Bottle caps serve as a toy animal's eyes. This clip holds one cap in front of the toy's body, open side to the rear, its skirt's lowest point level with the socket.
- Socket in the body's wall: 4.3 mm bore, 2.5 mm long, with two flats 3.2 mm apart; 3 mm is free behind it.
- Cap for the 28 mm PCO 1810 neck: 30 mm outside, 27.7 mm bore, 14 mm high, 2 g. The thread inside stands 1.05 mm proud and ends about 8 mm from the rim. A sealing ring of 21.7 mm starts 10.8 mm from the rim.
- The cap must stay on and upright while the body shakes at 75 Hz.
- A child fits and removes both joints by hand, many times.
- 60,000 a year, indoors.

Both joints have to spring, so the clip is acetal, moulded flat and 4 mm thick without slides.

At the front, two jaws 11.3 mm long straddle the skirt. The thread offers a natural catch: pads near the jaws' tips snap over it and close behind it, while the thread lies in a relief 1.1 mm deep. Each jaw is sprung by 0.45 mm, for an estimated pinch of 3.5 N on a 2 g cap. The inner jaw stays outside the sealing ring. Heel and pads hold the skirt steady. A tooth on the outer jaw stands between them; the sprung jaw carries it nearly 0.2 mm clear of the skirt, so it only limits how far the cap can rock.

At the rear, a split peg with flats 3 mm apart enters the socket, and the flats keep the eye upright. Its barbs stand 0.3 mm beyond the bore. The slit runs 3.5 mm behind the shoulder, which makes the arms long enough to keep their strain under 2 %.

CAD program (CadQuery, mm):

```python
"""Eye clip. The origin lies at the cap's rim, in the middle of the skirt's wall at its lowest point; +x points forward into the cap, +y up, and the peg points to the rear."""

import math
import cadquery as cq

SOCKET_D = 4.3  # bore of the socket in the body's wall
PEG_FLAT = 3
PEG_SPRING, PEG_BARB, PEG_RAMP, PEG_NOSE = 0.1, 0.3, 0.3, 1.4  # each arm, beyond the bore; passing it strains an arm by under 2 %
LONG_SLIT, SHORT_SLIT = (1.2, 1.2, 3.5), (2.3, 2.8, 1.2)  # between a peg's arms: width at the root, at the tip, and depth behind the shoulder
CAP_D = 30
CAP_BORE = 27.7
CAP_R, CAP_BORE_R = CAP_D / 2, CAP_BORE / 2
CLIP_W = 4
JAW_L, JAW_PAD, JAW_LEAD, JAW_RELIEF = 11.3, 2.4, 1.7, 1.1  # the pad snaps over a cap's thread, which then lies in the relief
JAW_TIP, JAW_HEEL = 1.65, 2.6
JAW_TOOTH = 5.8
PINCH = 0.45  # each jaw is sprung by this much and pinches with about 3.5 N
EYE_BEND, EYE_NECK = 4.8, 8.5
COLLAR_L, COLLAR_W = 1, 5.8  # a peg's shoulder
SKIRT_GAP = CAP_R - math.sqrt(CAP_BORE_R**2 - (CLIP_W / 2) ** 2)  # a curved skirt between flat jaws
RING_L = 2.5


def prism(points, width):
    """A closed outline in the XY plane, extruded to this width about the plane."""
    return cq.Workplane("XY", origin=(0, 0, -width / 2)).polyline(points).close().extrude(width)


def fork(gap, bend):
    """Two sprung jaws along +x, gap apart at their heel, and the bend that joins them."""
    half = gap / 2
    pad, back = half - PINCH, half + JAW_RELIEF
    jaw = [(0, half), (0.6, half), (1.3, back), (JAW_L - JAW_PAD - 1, back), (JAW_L - JAW_PAD, pad), (JAW_L - JAW_LEAD, pad), (JAW_L, pad + JAW_RELIEF)]
    side = [(0, half + JAW_HEEL), (JAW_L, half + JAW_TIP)]
    jaws = prism([(x, -y) for x, y in side] + side[::-1], CLIP_W).edges("|Z and >X").fillet(0.5)
    heel = (
        cq.Workplane("XY", origin=(0, 0, -CLIP_W / 2))
        .ellipse(bend, half + JAW_HEEL)
        .extrude(CLIP_W)
        .intersect(cq.Workplane("XY").box(bend, 4 * JAW_HEEL, 2 * CLIP_W).translate((-bend / 2, 0, 0)))
    )
    relief = cq.selectors.BoxSelector((jaw[2][0] - 0.1, -back - 0.1, -CLIP_W), (jaw[3][0] + 0.1, back + 0.1, CLIP_W))
    opening = prism([(x, -y) for x, y in jaw] + jaw[::-1], CLIP_W).edges("|Z").edges(relief).fillet(1)
    return jaws.union(heel).cut(opening)


def peg(bore):
    """A round peg with two flats, along +x from a shoulder; once it is slit, its barbs catch behind a bore of this length."""
    foot = bore - 0.05
    sections = [
        cq.Workplane("YZ", origin=(x, out, 0)).circle(SOCKET_D / 2).val()
        for x, out in ((-SHORT_SLIT[2] - 0.1, -0.05), (foot, PEG_SPRING), (foot + PEG_RAMP, PEG_BARB), (foot + PEG_RAMP + 0.2, PEG_BARB), (bore + PEG_NOSE, -0.1))
    ]
    arm = cq.Workplane(obj=cq.Solid.makeLoft(sections, True)).intersect(
        cq.Workplane("XY").box(4 * bore, SOCKET_D, PEG_FLAT, centered=(True, False, True))
    )
    return arm.union(arm.mirror("XZ"))


def peg_slit(bore, root_w, tip_w, depth):
    """The slit that parts a peg into two sprung arms; it runs on behind the shoulder, to a round end."""
    side = [(-depth, root_w / 2), (0, root_w / 2), (bore, tip_w / 2), (bore + 2 * PEG_NOSE, tip_w / 2)]
    return prism([(x, -y) for x, y in side] + side[::-1], 2 * CLIP_W).edges("|Z and <X").fillet(0.55)


def straight_clip(gap, bend, neck):
    shoulder = (-neck, 0, 0)
    shank = cq.Workplane("XY", origin=shoulder).box(neck - 1, SOCKET_D, CLIP_W, centered=(False, True, True))
    collar = (
        cq.Workplane("XY", origin=shoulder)
        .box(COLLAR_L, COLLAR_W, CLIP_W, centered=(False, True, True))
        .edges("|Z")
        .fillet(0.3)
    )
    return (
        fork(gap, bend)
        .union(shank)
        .union(collar)
        .union(peg(RING_L).rotate((0, 0, 0), (0, 0, 1), 180).translate(shoulder))
        .cut(peg_slit(RING_L, *LONG_SLIT).rotate((0, 0, 0), (0, 0, 1), 180).translate(shoulder))
    )


# a tooth on the outer jaw limits the cap's rocking
tooth = prism([(-1, -JAW_RELIEF - 0.2), (1, -JAW_RELIEF - 0.2), (0.4, 0), (-0.4, 0)], CLIP_W).translate((JAW_TOOTH, -SKIRT_GAP / 2, 0))
clip = straight_clip(SKIRT_GAP, EYE_BEND, EYE_NECK).union(tooth)

result = clip
```
